- Sits on each end of a servo motor's stator stack. It keeps the coils off the steel and guides the wire while it is wound.
- Heights are from the stack's end face, radii from the axis, angles from a tooth's middle.
- Stack: 54 mm outside, 32 mm bore, twelve teeth 3.8 mm wide, slots out to radius 25.2. The teeth's tips reach out to radius 17.05 and leave slot mouths 2.3 mm wide. Three 1.2 mm locating holes on a 51.2 mm circle at 90°, 210° and 330°.
- Slot liners stand 2.2 mm out of the stack.
- The piece goes into the motor's housing, whose bore is 53 mm at the narrower end.
- Each tooth gets 84 turns of 0.42 mm wire under winding tension. A 1.8 mm lane between neighbouring coils stays free for the needle.
- At one end, 24 pins with knurled 0.81 mm feet stand 25.15 mm out along each tooth's middle line and 2.6 mm either side of it. They carry a ring board whose underside is at height 7.2.
- 220 V, winding up to about 115 °C, later potted.
- 40,000 a year.

This piece must insulate, stay stiff under the wire's pull and hold pins, so it is moulded in flame-retardant PA6 with 30 % glass. One shape serves both ends and needs one mould. The pin holes stay empty at the end without a board.

Saddles over the teeth are 4.3 mm wide and 2.8 mm high, with 0.4 mm edge radii for the wire. An outer wall 6.2 mm high and inner cheeks 4.6 mm high keep the turns from sliding off. The cheeks stop at the edge of the needle's lane.

The foot is open over the slots to a height of 2.3 mm. The liners end inside it, so no bare gap runs straight from coil to steel.

Holes of 0.8 mm, 2.9 mm deep, grip the pins' feet. Six posts rise 1 mm above the wall and set the board at 7.2. Three 1 mm pegs locate the piece on the stack. The wall, posts and pegs lean by 1° for the mould. The cheeks and the foot's sides are drawn upright over 2.3 mm. Before the mould is cut they must lean by 1° too, the cheeks toward their tops and the foot toward the stack, which takes up to 0.04 mm off each face.

CAD program (build123d, mm):

```python
"""End insulator."""

from functools import cache
from math import cos, radians, sin, sqrt, tan
from build123d import *

MOULD_DRAFT = 1
SLOTS = 12
STATOR_BORE = 32
HALF_PITCH = 180 / SLOTS
TOOTH_W, TIP_T, TIP_ROOT, YOKE_IN, SLOT_R, SLOT_FLOOR_R = 3.8, 0.6, 17.05, 24.4, 0.5, 3
NEEDLE_LANE = 1.8                                               # free from the bore to the slot's floor, for a needle of 1.3
PEG_PCD = 51.2
PEG_D = 1
PEG_L = 1.5
PEGS = 3
LINER_ROOM = 0.25
SLOT_MOUTH = NEEDLE_LANE + 2 * LINER_ROOM                       # the liner runs under the tooth tips and out through the mouth
LINER_REBATE = 2.3
INSULATOR_OD, SADDLE_T, SADDLE_R, WALL_H, POST_H, POST_D = 52.6, 2.8, 0.4, 6.2, 7.2, 1.6
CHEEK_T, CHEEK_H = 1.1, 4.6
PIN_HOLE = 0.8
PIN_SUNK = 2.9
PIN_OUT = 25.15
PIN_SIDE = 2.6


def polar(radius, angle):
    return radius * cos(radians(angle)), radius * sin(radians(angle))


def outline(corners, plane=Plane.XY):
    """A polygon through (x, y) or (x, y, radius) corners."""
    with BuildSketch(plane) as sketch:
        Polygon(*[c[:2] for c in corners], align=None)
        for x, y, radius in (c for c in corners if len(c) == 3):
            fillet(sketch.vertices().sort_by_distance((x, y, 0))[0], radius)
    return sketch.sketch


def slope(angle, length):
    return length * tan(radians(angle))


def from_tooth(u, v):
    """A point u out along a tooth and v beside it, seen from the slot next to that tooth, which lies along x."""
    c, s = cos(radians(HALF_PITCH)), sin(radians(HALF_PITCH))
    return u * c + v * s, v * c - u * s


def slot_corners(tips=True):
    """One slot along x, from its mouth in the bore, between teeth with or without their tips."""
    mouth, side, start = SLOT_MOUTH / 2, TOOTH_W / 2, STATOR_BORE / 2 - 1
    lip = sqrt((STATOR_BORE / 2 + TIP_T) ** 2 - mouth ** 2)
    tip = [(start, -mouth), (lip, -mouth), (*from_tooth(TIP_ROOT, side), SLOT_R)] if tips else [from_tooth(start, side)]
    half = [*tip, (*from_tooth(YOKE_IN, side), SLOT_R)]
    return [*half, (YOKE_IN / cos(radians(HALF_PITCH)), 0, SLOT_FLOOR_R), *[(x, -y, *r) for x, y, *r in half[::-1]]]


PEG_PLACES = [polar(PEG_PCD / 2, 90 + 360 * k / PEGS) for k in range(PEGS)]


def lane_edge(u):
    """How far beside its tooth's middle a coil may reach, u out from the axis."""
    return slope(HALF_PITCH, u) - NEEDLE_LANE / 2 / cos(radians(HALF_PITCH))


COIL_IN, COIL_OUT, COIL_CORE = TIP_ROOT + LINER_ROOM, YOKE_IN - LINER_ROOM, TOOTH_W / 2 + LINER_ROOM
CHEEK_IN = COIL_IN - CHEEK_T
CHEEK_CORNERS = [(u, side * lane_edge(u)) for u, side in ((CHEEK_IN, -1), (COIL_IN, -1), (COIL_IN, 1), (CHEEK_IN, 1))]
POST_PLACES = [polar(PIN_OUT, HALF_PITCH * (4 * k + 2)) for k in range(SLOTS // 2)]
PIN_PLACES = [(Rot(0, 0, 2 * HALF_PITCH * k) * Pos(PIN_OUT, side * PIN_SIDE)).position for k in range(SLOTS) for side in (-1, 1)]


@cache
def make_end_insulator():
    """z = 0 on the stack."""
    slot, cheek = outline(slot_corners(tips=False)), outline(CHEEK_CORNERS, Plane.XY.offset(LINER_REBATE))
    flank = [(COIL_CORE, LINER_REBATE), (COIL_CORE, SADDLE_T, SADDLE_R)]
    saddle = outline(flank + [(-y, *rest) for y, *rest in flank[::-1]], Plane.YZ.offset(COIL_IN - CHEEK_T / 2))
    with BuildPart() as tooth:
        extrude(saddle, COIL_OUT - CHEEK_IN, dir=(1, 0, 0))
        extrude(cheek, CHEEK_H - LINER_REBATE, dir=(0, 0, 1))
    with BuildPart() as insulator:
        with BuildSketch():
            Circle(INSULATOR_OD / 2)
        extrude(amount=WALL_H, taper=MOULD_DRAFT)
        # the foot has the stack's slots without their tips, in which the liners end; wall, saddles and cheeks overhang them
        with BuildSketch():
            RegularPolygon(CHEEK_IN, SLOTS, major_radius=False, rotation=HALF_PITCH)
            with PolarLocations(0, SLOTS, start_angle=HALF_PITCH):
                add(slot)
        extrude(amount=LINER_REBATE, mode=Mode.SUBTRACT)
        with BuildSketch(Plane.XY.offset(LINER_REBATE)):
            RegularPolygon(COIL_OUT, SLOTS, major_radius=False, rotation=HALF_PITCH)
        extrude(amount=WALL_H, taper=-MOULD_DRAFT, mode=Mode.SUBTRACT)
        with PolarLocations(0, SLOTS):
            add(tooth.part)
        # posts that carry the board, sockets for the pins, pegs that go into the stack
        with BuildSketch(Plane.XY.offset(WALL_H)):
            with Locations(*POST_PLACES):
                Circle(POST_D / 2)
        extrude(amount=POST_H - WALL_H, taper=MOULD_DRAFT)
        with Locations(*[(p.X, p.Y, WALL_H) for p in PIN_PLACES]):
            Cylinder(PIN_HOLE / 2, PIN_SUNK, align=(Align.CENTER, Align.CENTER, Align.MAX), mode=Mode.SUBTRACT)
        with BuildSketch():
            with Locations(*PEG_PLACES):
                Circle(PEG_D / 2)
        extrude(amount=-PEG_L, taper=MOULD_DRAFT)
    return insulator.part


result = make_end_insulator()
```
